Two of these end the tubes of a lifting arm's column, one on the fixed pedestal and one on the turning part, so 120 are made a year. Each is welded to a 165 x 6 mm tube and bolted face to face to a neighbour with eight M12 on a 240 mm circle, the first at 22.5°, and two 10 mm dowels on the same circle at 135° and 315°. At one joint a 152 mm bearing housing stands 4 mm into the flange and must be centred by it; at the other, screw heads covering 138 mm across must fit inside. The joint carries 6 kN m.

The worst bolt sees about 4 x 6,000 / (8 x 0.24) = 12.5 kN, which M12 carries easily. What counts is a flat, square face, because any tilt is magnified along the arm.

I cut the ring a little thick, and 3 mm small in the bore, from S355 plate by laser, and face it to 15 mm, bore, drill and ream it only after it is welded to its tube, so the weld cannot pull the joint out of true. The outside is 270 mm, which leaves 8 mm of steel beyond the 13.5 mm bolt holes and supports the whole bolt head.

The bore is 152.4 mm: 0.2 mm clear all round the housing, and wide enough for the screw heads at the other joint. One drawing therefore serves both places. The dowel holes lie midway between bolts and fix the angle.

The model, in build123d:

```python
"""Flange. The top face meets the next flange."""

from build123d import *

CLEAR = {4: 4.5, 5: 5.5, 6: 6.6, 8: 9, 10: 11, 12: 13.5, 16: 17.5, 20: 22}
FLANGE_D, FLANGE_T, FLANGE_BORE, FLANGE_PCD = 270, 15, 152.4, 240
DOWEL_D = 10
DOWEL_AT = 135
ON_FLOOR = (Align.CENTER, Align.CENTER, Align.MIN)


def ring(count, diameter, start=0):
    return list(PolarLocations(diameter / 2, count, start).local_locations)


def holes(places, diameter):
    with Locations(*places):
        Hole(diameter / 2)


FLANGE_BOLTS = ring(8, FLANGE_PCD, 22.5)
DOWELS = ring(2, FLANGE_PCD, DOWEL_AT)
bolts = FLANGE_BOLTS
dowels = DOWELS

with BuildPart() as piece:
    Cylinder(FLANGE_D / 2, FLANGE_T, align=ON_FLOOR)
    holes([(0, 0)], FLANGE_BORE)
    holes(bolts, CLEAR[12])
    holes(dowels, DOWEL_D)

result = piece.part
```
